- A shield-shaped emblem for the centre of a mower's wheel cover, to look like bright metal.
- Seat: a flat round cap in grey ASA, 48 mm across the flat, with nothing to hook into. No holes may be made in it.
- The cap is the outermost part of the wheel. The emblem may stand up to 3 mm proud.
- It turns with the wheel at 35 rpm and carries no load except brushing grass.
- Rain, sun and mud.
- Two per mower, 6,000 a year.

With no holes allowed, the emblem is bonded to the cap and needs a flat back. ABS is the plastic that takes chrome plating well, so it is injection moulded and then plated. The mould parts at the back face.

The shield is 33 mm wide and 31.5 mm tall. Its farthest corner lies 19 mm from the centre, well inside the 24 mm radius of the flat. It stands 1.4 mm high, so little grass catches on it.

It is an open frame. The grey cap shows through the middle and sets off the bright edge. The band is about 2.6 to 2.8 mm wide at the foot, which is the bonding area. The sides slope inward toward the top, so the part leaves the mould freely and the plated edges catch light.

The part in build123d (millimetres):

```python
"""Wheel badge."""

from build123d import *

BADGE = [(0, 32), (23, 25), (33, -19), (0, -31), (-33, -19), (-23, 25)]
BADGE_T = 2
BADGE_BAND = 0.14
WHEEL_BADGE_SCALE = 0.5
size = WHEEL_BADGE_SCALE

high, inner = BADGE_T * size ** 0.5, 1 - BADGE_BAND / size ** 0.4
with BuildPart() as frame:
    for foot, top, mode in ((1, 0.98, Mode.ADD), (inner, inner + 0.02, Mode.SUBTRACT)):
        for z, part in ((0, foot), (high, top)):
            with BuildSketch(Plane.XY.offset(z)):
                Polygon(*[(size * part * x, size * part * y) for x, y in BADGE], align=None)
        loft(ruled=True, mode=mode)

result = frame.part
```
